- Holds one end of a battery under a rover's deck; an identical piece holds the other end. Two a year.
- Datum: the deck's underside, at the battery's centre; x along the battery, y across, mm.
- Battery: 143 x 44 x 31 mm, 410 g, soft-skinned. Its top lies 4.5 mm below the deck, on foam that pushes it down. Its leads leave through the end face.
- The deck offers M3 threads at x = 36.8 and 69.3, y = ±29.8.
- Load: 6 N downward at each end in bumps, besides the foam's push, and 12 N along x in a side knock.
- Nothing may hang more than 45 mm below the deck, for ground clearance.
- The battery is taken out from below. Outdoors, dry, up to 35 °C.

The battery needs a shelf under its end, a wall behind it and a hold at both sides. One printed PETG piece gives all of these, and two pieces a year rule out any tooling.

The floor is a lip only 8 to 9 mm long and 3 mm thick, under the battery's end. The middle stays open, for cooling and to save plastic. The whole piece hangs 38.5 mm below the deck.

The side walls are 4 mm thick, with 0.8 mm of play to the battery. Each is opened by a window that leaves a diagonal brace, which carries the lip's load up to the inner screws. The 6 mm end wall has a large opening for the leads.

Flanges 3 mm thick run along both sides at the deck and take four M3 screws from below. Undoing one piece frees the battery.

It is printed standing on its end wall, so that floor and flanges rise upright and need no support.

The part in build123d (millimetres):

```python
"""Drive cage."""

from build123d import *

DOWN = (Align.CENTER, Align.CENTER, Align.MAX)
M3_CLEAR = 3.4
DRIVE_PACK = (143, 44, 31)
CAGE_END = 6
CAGE_WALL = 4
CAGE_FLOOR = 3
CAGE_FOOT = 14
CAGE_FLANGE = 7
CAGE_BRACE = 8
CAGE_PLAY = 0.8
PAD_GAP = 4.5


def cage_sizes(pack):
    """Half length, width and height of the cage round a battery, and where its braces meet the deck."""
    half, high = pack[0] / 2 + CAGE_PLAY + CAGE_END, pack[2] + PAD_GAP + CAGE_FLOOR
    return half, pack[1] + 2 * (CAGE_PLAY + CAGE_WALL), high, half - CAGE_FOOT - high + CAGE_FLOOR


def cage_screws(pack):
    half, wide, _, reach = cage_sizes(pack)
    return [(x, s * (wide / 2 + 3)) for x in (reach + 8, half - 9) for s in (1, -1)]


pack = DRIVE_PACK

half, wide, high, reach = cage_sizes(pack)
wall = half - CAGE_END
with BuildPart() as cage:
    with BuildSketch(Plane.XZ):
        Polygon((reach, 0), (reach, -CAGE_FLOOR), (half - CAGE_FOOT, -high), (half, -high), (half, 0), align=None)
    extrude(amount=wide / 2, both=True)
    chamfer(cage.edges().filter_by(Axis.Z).group_by(Axis.X)[-1], 0.8)
    with Locations((wall, 0, CAGE_FLOOR - high), (half - CAGE_FOOT - 1, 0, -high)):
        Box(half, wide - 2 * CAGE_WALL, high, align=(Align.MAX, Align.CENTER, Align.MIN), mode=Mode.SUBTRACT)
    with BuildSketch(Plane.XZ) as window:  # leaves the diagonal braces
        Polygon((reach + CAGE_BRACE + 1, -CAGE_WALL), (half - CAGE_FOOT + CAGE_BRACE - 5.5, 5.5 - high), (wall - 1.5, 5.5 - high), (wall - 1.5, -CAGE_WALL), align=None)
        fillet(window.vertices(), 1.5)
    extrude(amount=wide, both=True, mode=Mode.SUBTRACT)
    with BuildSketch(Plane.YZ.offset(wall)):
        with Locations((0, 0.5 - high / 2)):
            RectangleRounded(wide - 19, high - 12, 3)
    extrude(amount=CAGE_END, mode=Mode.SUBTRACT)
    with Locations(*[((half + reach) / 2, s * (wide + CAGE_FLANGE - CAGE_WALL) / 2, 0) for s in (1, -1)]):
        Box(half - reach, CAGE_FLANGE + CAGE_WALL, CAGE_FLOOR, align=DOWN)
    with Locations(*cage_screws(pack)):
        Cylinder(M3_CLEAR / 2, CAGE_FLOOR, align=DOWN, mode=Mode.SUBTRACT)

result = cage.part
```
